The wrist of a palletizing robot swings on two taper roller bearings in the end of the forearm. Something must hold their inner rings the right distance apart.

Measured from the middle of the joint:
- Inner rings: 60 mm bore; their facing ends lie 26.75 mm to each side.
- Shaft: 60 mm, with a 1 mm chamfer at its end. It is pushed through last, when bearings and seals are already in the forearm and nobody can reach inside.
- Forearm: an 80 mm bore, 22 mm to each side of the middle, surrounds the space.
- A nut on the shaft clamps the inner rings together. The play or preload must come out right whatever the castings measure.
- Grease-filled and sealed. 200 a year.

A rigid sleeve between the inner rings lets the nut be fully tightened, while the sleeve's length alone decides the preload. It is turned from C45. The program draws it finished, at a nominal 53.5 mm, but bearings and castings vary, and a joint may need more; too short a sleeve overloads the bearings once the nut is tight. So one end must be turned 1 mm longer, for 54.5 mm in all. That end is then ground to the length each joint needs, and its edges are broken again.

Left loose, it would drop in the 80 mm bore and block the shaft. So its middle 40 mm is a collar of 79.4 mm, which rests in that bore. It can sag only 0.3 mm, and the shaft's 1 mm chamfer lifts it into line.

The ends are reduced to 70 mm, to bear on the inner rings and stay clear of the rollers and cages. With a 60.3 mm bore they keep a wall of almost 5 mm under the nut's force. The same bore slides freely over the 60 mm shaft.

CAD program (FreeCAD, mm):

```python
"""Wrist spacer."""

import FreeCAD as App
import Part
from FreeCAD import Vector


def stepped(outside, inside=(), edge=0.5):
    """The profile of a turned piece from its steps (diameter, from, to), in rising z, with the outer corners chamfered."""
    points = [Vector(d / 2, 0, z) for d, z0, z1 in outside for z in (z0, z1)]
    bottom, top = points[0].z, points[-1].z
    bore = [Vector(d / 2, 0, z) for d, z0, z1 in (inside or [(0, bottom, top)]) for z in (z0, z1)]
    points += bore[::-1]
    profile = []
    for before, corner, after in zip(points[-1:] + points, points, points[1:] + points[:1]):
        a, b = corner - before, after - corner
        size = min(edge, a.Length / 2.5, b.Length / 2.5)
        if size and corner.x and a.cross(b).y < 0:
            profile += [corner - a.normalize() * size, corner + b.normalize() * size]
        else:
            profile.append(corner)
    return profile


# 30212
WRIST_BEARING_BORE = 60
WRIST_BEARING_WIDTH = 23.75
WRIST_BEARING_CONE = 22
TIP_SHOULDER = 25
TIP_BACK = TIP_SHOULDER + WRIST_BEARING_WIDTH
SPACER_HALF = TIP_BACK - WRIST_BEARING_CONE
WRIST_SPACER = stepped(
    [(70, -SPACER_HALF, -20), (79.4, -20, 20), (70, 20, SPACER_HALF)],
    [(WRIST_BEARING_BORE + 0.3, -SPACER_HALF, SPACER_HALF)],
)

face = Part.Face(Part.makePolygon(WRIST_SPACER + WRIST_SPACER[:1]))
result = face.revolve(Vector(0, 0, 0), Vector(0, 0, 1), 360)
Part.show(result)
```
